A 70 g battery pack stands in an open pocket inside a small robot that hangs on windows. This part goes between pack and pocket floor, keeps the pack from rattling and holds it down.

1. Pack base: 22 x 56 mm, flat, corners of 3 mm radius.
2. Pocket: 22.6 x 56.6 mm at its floor, walls 10 mm high, one long side open over 36 mm, nothing above the pack that could hold it.
3. When the safety rope stops a fall, the pack pushes along its 56 mm side with 23 N.
4. Any attitude, with steady vibration from a fan.
5. Quantity: 60,000 a year.

Nothing above holds the pack, so the pad has to stick to both pack and floor as well as cushion. Foam sheet with adhesive does both.

I make it 21 x 55 mm with 3 mm corners, half a millimetre inside the pack's outline all round. It then drops into the pocket without touching the walls, and no sticky edge shows. The glued area is about 1,150 mm², so even without help from the walls 23 N shears it with 20 kPa. The pack is 28 mm high, so the push acts 14 mm above the pad and tips the pack too: 23 x 14 / (21 x 55² / 6) gives a pull of about 30 kPa at one end of the glue. The adhesive should be checked at both loads together when warm.

One millimetre is enough to take up an uneven pack and leaves 9 mm of pocket wall round it, which carries side loads. The shape is a plain outline without holes, cut on a steel-rule die.

CAD program (FreeCAD, mm):

```python
"""Battery pad."""

import FreeCAD as App
import Part
from FreeCAD import Vector

BATTERY = (22, 56, 28)
BATTERY_PAD = 1


def oblong(width, length, r, height):
    """A rounded rectangle block, centred on the origin and standing on z = 0."""
    block = Part.makeBox(width, length, height, Vector(-width / 2, -length / 2, 0))
    corners = [e for e in block.Edges if abs(e.Vertexes[0].Z - e.Vertexes[-1].Z) > height / 2]
    return block.makeFillet(r, corners)


pad = oblong(BATTERY[0] - 1, BATTERY[1] - 1, 3, BATTERY_PAD)

result = pad
Part.show(result)
```
